This cross pin joins a cylinder's piston rod to the valve stem that sits in its end, and must not twist the stem, because a thin bellows is welded to it; 300 are needed a year. From the rod's axis, the stem is 11.92 mm in diameter with a 6 mm cross hole, the rod has a 6 mm hole in front with an 8.5 mm counterbore whose seat is 9.3 mm out, and an M5 thread in its rear wall from 6 to 11 mm out. The pin goes in through a slot 9 mm wide, then travels inside a bore of 13.5 mm radius, which narrows to 13 mm at the top of the stroke, and carries all the thrust: up to 3.52 kN pushing and 3.2 kN pulling, at up to 80 °C.

Since the pin turns about its own axis, across the stem, tightening it puts no torque into the bellows. It is turned with a 5.96 mm shank, 13.5 mm long, that fits the stem's hole closely, and an M5 end that screws into the rod's rear wall.

The thread's core is the weakest place, because one of the two shear planes crosses it. Half the thrust on 12.7 mm² is 1,760/12.7 = 139 MPa. Annealed 304 yields in shear at about 120 MPa, so the pin is 17-4PH, which has strength left for bending as well.

The head is 8 mm across, to pass the slot, and 2.5 mm thick, so its face stops 11.8 mm from the axis. Its rim reaches √(11.8² + 4²) = 12.5 mm, 0.5 mm inside the narrow part of the bore. It has a plain screwdriver slot. At 20 mm under the head, the end stays 0.3 mm inside the rod's rear face.

CAD program (CadQuery, mm):

```python
"""Coupling pin. z = 0 is the underside of its head, 9.3 mm in front of the rod's axis; z points to the rear."""

import cadquery as cq

PIN_D = 6
PIN_PLAY = 0.04
COUPLING_HEAD, COUPLING_SLOT, COUPLING_SHANK, COUPLING_THREAD, COUPLING_L = (8, 2.5), 1.2, 13.5, 5, 20

head_d, head_t = COUPLING_HEAD
pin = (
    cq.Workplane("XY")
    .circle(head_d / 2)
    .extrude(-head_t)
    .faces(">Z")
    .workplane()
    .circle((PIN_D - PIN_PLAY) / 2)
    .extrude(COUPLING_SHANK)
    .faces(">Z")
    .workplane()
    .circle(COUPLING_THREAD / 2)  # M5
    .extrude(COUPLING_L - COUPLING_SHANK)
    .faces(">Z")
    .edges()
    .chamfer(0.6)
)
slot = (
    cq.Workplane("XY", origin=(0, 0, -head_t))
    .box(2 * head_d, COUPLING_SLOT, COUPLING_SLOT, centered=(True, True, False))
)

result = pin.cut(slot)
```
